Enclose the left forearm of a running humanoid. Datum: elbow axis (along y); x forward, y outward, depths measured down the forearm.

- Spine: a bar 24 mm (x) by 20 mm (y), centred, to depth 300, with M4 threads in its outer face at depths 160 and 223. Above depth 96 it steps inward to a plate at y = -44 to -36, with a 34 mm radius head round the elbow.
- Elbow: bends 0 to 140°. Near it, the upper arm reaches up to 34 mm ahead of its own axis.
- Wrist: 44 mm across, from depth 297.
- A cable enters from behind at depth 72. It ends in a panel socket with an M9 thread, facing back at depth 215.
- A 2 mm metal stay lies outside at y = 34, with M3 screws at x = -13, depth 160 and x = 24, depth 240. It is a 34 mm ring with an 18 mm hole round the upper M4 screw, and a 7 mm strip with round ends, whose middle line runs from x = 12, depth 166 to x = 24, depth 180, then straight down past the lower M3 screw to depth 244.

Loads are knocks and the plug's pull. Twenty a year.

The cover goes on from the hand end before the wrist is fitted, so it is a sleeve, open at the elbow. Its floor has a 24.6 × 20.6 mm opening that fits the bar with 0.3 mm all round. A 27 mm slot in the inner wall lets the spine's 24 mm wide step pass; the offset plate itself lies outside the cover.

Folding decides the upper end. At 140° the upper arm lies only 40° from the forearm, so the front is scooped away on a slope down to about 92 mm below the elbow. The scoop's lip ends in a square 1.2 mm land, because a feather edge prints badly. A 36 mm radius clears the upper arm's round end, which has a 34 mm radius about the elbow axis.

Two 13 mm posts stand on the spine and take the M4 screws. The wall is only 2 mm, so the stay's M3 screws go into metal inserts in 8 mm posts, and a 15 mm boss backs up the socket. PA12 printing forms all this in one piece without a mould.

The model, in CadQuery:

```python
"""Forearm cover left. The origin is on the elbow axis and z points up, so a depth is a negative z."""

import math
import cadquery as cq

FOREARM = 300
CLEARANCE, COUNTERBORE = 4.5, 8  # M4
WALL = 2.5
SHELL = 2
COVER_BOSS = 13
ARM_RING = 34
SPINE_BAR = (24, 20)
FOREARM_ROWS = [(8, -38, 20, -30, 32, 3), (60, -34, 24, -31, 32, 3), (110, -32, 30, -31, 32, 3), (160, -34, 34, -32, 33, 3),
                (230, -34, 36, -32, 33, 3), (270, -36, 37, -33, 33, 2.6), (FOREARM - 4, -33, 33, -31, 31, 2.2)]
ELBOW_SCOOP = [(-60, 20), (-60, -12), (-26, -20), (50, -121), (50, 20)]
SCOOP_LAND, SCOOP_LIP = 1.2, 64  # where the scoop runs out, its lip ends in a square land: height, and reach from the scoop's lower corner
CUFF_BANDS, CUFF_BAND = [(254, -39, 40, -35, 35, 2.8), (278, -38, 38, -35, 35, 2.5)], 8
STAY_Y, INSERT = 34, (4, 4)
STAY_RING, STAY_PATH, STAY_WIDTH = (0, -160, 17), [(12, -166), (24, -180), (24, -244)], 7
FOREARM_SCREWS = [(0, STAY_RING[1]), (0, -223)]
SCREW_GRIP, SCREW_SUNK = 3, 40  # what lies under the head, and the depth of the counterbore
STAY_HOLES = [(-13, -160), (24, -240)]
HAND_SOCKET, HAND_SOCKET_D, HAND_SOCKET_SEAT = (-37, 0, -215), 9, 6.5
FOREARM_CABLE_HOLE = (0, -72, 16, 30)


def oval(station, u0, u1, v0, v1, fullness):
    """A section between an ellipse (fullness 2) and a rectangle, at a distance down the limb."""
    points = []
    for k in range(24):
        angle = math.radians(15 * k + 7.5)
        c, s = math.cos(angle), math.sin(angle)
        reach = (abs(c) ** fullness + abs(s) ** fullness) ** (-1 / fullness)
        u, v = (u0 + u1 + (u1 - u0) * c * reach) / 2, (v0 + v1 + (v1 - v0) * s * reach) / 2
        points.append(cq.Vector(u, v, -station))
    return cq.Wire.assembleEdges([cq.Edge.makeSpline(points, periodic=True, parameters=list(range(25)))])


def evened(rows, count=14):
    """Rows at even steps, on curves that pass through the given ones and never overshoot them."""
    steps = [math.hypot(b[0] - a[0], max(abs(v - u) for u, v in zip(a[1:5], b[1:5]))) for a, b in zip(rows, rows[1:])]
    rates = [[(v - u) / h for u, v in zip(a, b)] for a, b, h in zip(rows, rows[1:], steps)]
    slopes = [rates[0], *([2 * p * q / (p + q) if p * q > 0 else 0 for p, q in zip(a, b)] for a, b in zip(rates, rates[1:])), rates[-1]]
    out = []
    for i in range(count):
        s, k = i * sum(steps) / (count - 1), 0
        while k < len(steps) - 1 and s > steps[k]:
            s, k = s - steps[k], k + 1
        t, h = s / steps[k], steps[k]
        out.append([(1 + 2 * t) * (1 - t) ** 2 * a + t * (1 - t) ** 2 * h * p + t * t * (3 - 2 * t) * b + t * t * (t - 1) * h * q
                    for a, b, p, q in zip(rows[k], rows[k + 1], slopes[k], slopes[k + 1])])
    return out


def sculpted(rows, wall=0, ends=(0, 0)):
    """A smooth solid through rows. With a wall it is the room inside, its two end stations moved by ends."""
    inner = []
    for k, row in enumerate(rows):
        a, b = rows[max(k - 1, 0)], rows[min(k + 1, len(rows) - 1)]
        sizes = [row[i] + wall * math.hypot(1, (b[i] - a[i]) / (b[0] - a[0])) * (1 if i % 2 else -1) for i in range(1, 5)]
        inner.append((row[0] + ends[0] * (k == 0) + ends[1] * (k == len(rows) - 1), *sizes, row[5]))
    return cq.Solid.makeLoft([oval(*row) for row in evened(inner)])


def plug(places, d, low, high):
    """Cylinders along y at places (x, z), between two values of y."""
    return cq.Workplane("XZ", origin=(0, high, 0)).pushPoints(places).circle(d / 2).extrude(high - low)


def stay_pad(grow, low, high):
    """The outline of the stay, grown and extruded between two values of y."""
    x, z, outer = STAY_RING
    width = STAY_WIDTH + 2 * grow
    pad = plug([(x, z)], 2 * (outer + grow), low, high)
    for (x0, z0), (x1, z1) in zip(STAY_PATH, STAY_PATH[1:]):
        pad = pad.union(
            cq.Workplane("XZ", origin=(0, high, 0))
            .center((x0 + x1) / 2, (z0 + z1) / 2)
            .slot2D(math.hypot(x1 - x0, z1 - z0) + width, width, math.degrees(math.atan2(z1 - z0, x1 - x0)))
            .extrude(high - low)
        )
    return pad


def scoop_lip(room):
    """What cuts the wall's inner edge back, square to the scoop."""
    (x0, z0), (x1, z1) = ELBOW_SCOOP[2:4]
    out = cq.Vector(z0 - z1, 0, x1 - x0).normalized()
    plane = cq.Plane(origin=cq.Vector(x1, 0, z1) - out * SCOOP_LAND, xDir=(0, 1, 0), normal=out)
    window = cq.Face.makeFromWires(cq.Workplane(plane).rect(100, 2 * SCOOP_LIP).val())
    mouth = window.intersect(room).Faces()[0]
    return cq.Solid.extrudeLinear(mouth.translate(out * -SCOOP_LAND), out * (3 * SCOOP_LAND))


wide, thick = SPINE_BAR
room = sculpted(FOREARM_ROWS, SHELL, (-1, -WALL))

cover = cq.Workplane(obj=sculpted(FOREARM_ROWS)).union(stay_pad(1.5, 15, STAY_Y))
for row in CUFF_BANDS:
    cover = cover.union(cq.Workplane(obj=cq.Solid.extrudeLinear(oval(*row), [], cq.Vector(0, 0, -CUFF_BAND))))
cover = cover.cut(cq.Workplane(obj=room))

# hand socket
socket = cq.Workplane("YZ", origin=HAND_SOCKET)
cover = cover.union(socket.circle((HAND_SOCKET_D + 6) / 2).extrude(HAND_SOCKET_SEAT))
cover = cover.cut(
    cq.Workplane("YZ", origin=HAND_SOCKET).circle((HAND_SOCKET_D + 0.4) / 2).extrude(HAND_SOCKET_SEAT)
)

# cable hole
y, z, across, high = FOREARM_CABLE_HOLE
cover = cover.cut(
    cq.Workplane("YZ", origin=(-50, 0, 0)).center(y, z).rect(across, high).extrude(35).edges("|X").fillet(7)
)

# screw bosses
cover = cover.union(plug(FOREARM_SCREWS, COVER_BOSS, thick / 2, STAY_Y - 2))
cover = cover.union(plug(STAY_HOLES, 8, STAY_Y - 12, STAY_Y))

# room for the elbow
cover = cover.cut(cq.Workplane("XZ").polyline(ELBOW_SCOOP).close().extrude(60, both=True))
cover = cover.cut(cq.Workplane(obj=scoop_lip(room)))
cover = cover.cut(cq.Workplane("XZ").circle(ARM_RING + 2).extrude(60, both=True))

# room for the spine bar
cover = cover.cut(
    cq.Workplane("XZ", origin=(0, -thick / 2, 0))
    .center(0, -50)
    .rect(wide + 3, 102)
    .extrude(60 - thick / 2)
    .edges("|Y")
    .fillet(6)
)
cover = cover.cut(cq.Workplane("XY", origin=(0, 0, -FOREARM)).rect(wide + 0.6, thick + 0.6).extrude(10))

# screw holes
seat = thick / 2 + SCREW_GRIP
cover = cover.cut(plug(FOREARM_SCREWS, CLEARANCE, thick / 2, seat))
cover = cover.cut(plug(FOREARM_SCREWS, COUNTERBORE, seat, seat + SCREW_SUNK))
cover = cover.cut(plug(STAY_HOLES, INSERT[0], STAY_Y - INSERT[1] - 2, STAY_Y))

result = cover
```
